A toy's radio handset needs an aerial that stands at least 120 mm above its case and survives being pushed aside by a child, up to 45 degrees at the tip, without staying bent.

It is fixed inside the case by a 2.6 mm tapping screw with a 4.9 mm head, on a flat post. The lead from the circuit board ends under the same screw. The case's top edge is 8.5 mm above the screw, and the aerial passes through it 2 mm to one side of the screw's axis. A plastic sleeve with a bore of 1.1 mm covers it, and a moulded tip closes the end. Damp hands and indoor air. Make 100,000 a year.

Spring wire is both conductor and spring here, so one bent piece does the job. It is 1 mm stainless wire, which needs no plating and slips into the sleeve's bore.

The stem is 136 mm long, of which 127.5 stand above the case. Pushed 45 degrees aside at the tip, the wire is bent most at the case's edge. The stress there is 190,000 x 0.5 x 2 x 0.785/127.5 = 1,170 MPa, which hard-drawn spring wire takes without a set. Soft wire would stay bent.

The foot is a hook: a half turn of 2 mm radius at the wire's middle, then a straight tail of 2.5 mm. It leaves 3 mm inside for the screw and sets the stem 2 mm to the side, as the case asks. The screw's head covers the wire on both sides and clamps the lead onto it. An open hook needs only one simple bend.

The model, in CadQuery:

```python
"""Whip wire. The stem stands on the origin, and the hook for its screw curls toward +x."""

import cadquery as cq

WHIP_WIRE = 1
WHIP_EYE = 2
WHIP_HOOK = 2.5
WHIP_L = 136

path = (
    cq.Workplane("XZ")
    .moveTo(0, WHIP_L)
    .lineTo(0, 0)
    .threePointArc((WHIP_EYE, -WHIP_EYE), (2 * WHIP_EYE, 0))
    .lineTo(2 * WHIP_EYE, WHIP_HOOK)
)

result = cq.Workplane("XY", origin=(0, 0, WHIP_L)).circle(WHIP_WIRE / 2).sweep(path)
```
